At the bottom of a rotary table's brake pack, something fixed must take the push of the springs. That is this part. Heights are from the top of the main bearing's fixed inner ring, on which it stands.

- The inner ring's flat top is free out to 172 mm diameter. Beyond that the bearing's seal and outer ring turn, level with it or lower.
- The lowest friction facing, 166 x 190 mm, presses on this part's top face, at 4.0 mm.
- Clamped from above by a spacer ring, 144 x 152 mm, with about 120 kN.
- Four 6 mm dowels stand in the inner ring, centred at radius 68.8 mm, and must centre it.
- A turning lip surrounds it, 191 mm in bore.
- Push: 4.8 kN. Torque in an emergency hold: 100 Nm from this facing, and 700 Nm more from the stack clamped on top.
- The facing has 0.15 mm of air when free. 200 a year.

The facing lies further out than the fixed ring below, so part of this ring must overhang a turning bearing. I let it touch only up to 166 mm and relieve the underside by 1 mm from there to its 190 mm edge. That keeps it off the seal and outer ring.

The overhang is 3 mm thick. At its root the load is 4,800 N / (π x 166 mm) = 9.2 N per mm, on a lever of about 6 mm. The bending stress is 6 x 56 / 3² = 37 MPa, so it stays flat under the springs.

The 144 mm bore drops over the four dowels, whose outer sides lie at radius 71.8, with 0.2 mm to spare. The clamp passes the torque by friction: 120 kN x 0.12 x 74 mm = 1,070 Nm.

It is turned and parted from hollow C45 bar and ground on both faces, since any error in its 4 mm comes straight off the 0.15 mm of air.

The model, in CadQuery:

```python
"""Backing ring. Clamped between the bearing's inner ring and the spacer, it also keeps dirt and water that come up the screw holes inside its bore from the facings and the bearing's seal."""

import cadquery as cq

EDGE = 0.5  # lead-ins and broken edges
PAD_D = 166
LINING_OD = 190
BACKING_T = 4
STATOR_ID = 144
RELIEF = 1


ring = (  # relieved to touch the inner race only
    cq.Workplane("XY")
    .circle(PAD_D / 2)
    .extrude(RELIEF)
    .faces(">Z")
    .workplane()
    .circle(LINING_OD / 2)
    .extrude(BACKING_T - RELIEF)
    .faces(">Z")
    .workplane()
    .hole(STATOR_ID)
    .faces(">Z")
    .edges(cq.selectors.RadiusNthSelector(0))
    .chamfer(EDGE)
)

result = ring
```
